A forklift robot's mast channels stand just behind a steel wall of its chassis. Each channel is to be tied to that wall at two heights.

- The wall's rear face and the channel's back are flat, parallel and 5 mm apart.
- The channel's back is 45 mm wide there. The wall runs on past it on both sides.
- Both neighbours are weldable structural steel.
- The load on the forks pulls the mast away from the wall, with up to 7 kN at one tie.
- Four ties per truck, so 1,200 a year.

With a fixed gap of 5 and weldable steel on both sides, a spacer welded to both does the job. Screws would need access from inside the channel, where rollers run.

The pad is cut by laser from 5 mm S355, so the plate's own thickness fills the gap and nothing is machined. It is coated together with the finished weldment.

It is 32 wide, which leaves room beside it on the 45 wide channel back for a weld bead. It is 90 high, and the two long edges carry the pull. With beads 3.5 through the throat: 7,000 N/(2 x 90 x 3.5) = 11 MPa. The corners are rounded to 4, so that a bead can run round them.

CAD program (FreeCAD, mm):

```python
"""Mast pad."""

import FreeCAD as App
import Part
from FreeCAD import Vector

BULK_X, BULK_T = 188, 12
BACK_X = BULK_X + BULK_T
MAST_X = 260
RAIL_D = 110
RAIL_BACK = MAST_X - RAIL_D / 2


def block(x0, x1, y0, y1, z0, z1, r=0):
    box = Part.makeBox(x1 - x0, y1 - y0, z1 - z0, Vector(x0, y0, z0))
    if not r:
        return box
    upright = [e for e in box.Edges if e.BoundBox.ZLength > (z1 - z0) / 2]
    return box.makeFillet(r, upright)


t = RAIL_BACK - BACK_X

pad = block(-16, 16, -45, 45, 0, t, r=4)

result = pad
Part.show(result)
```
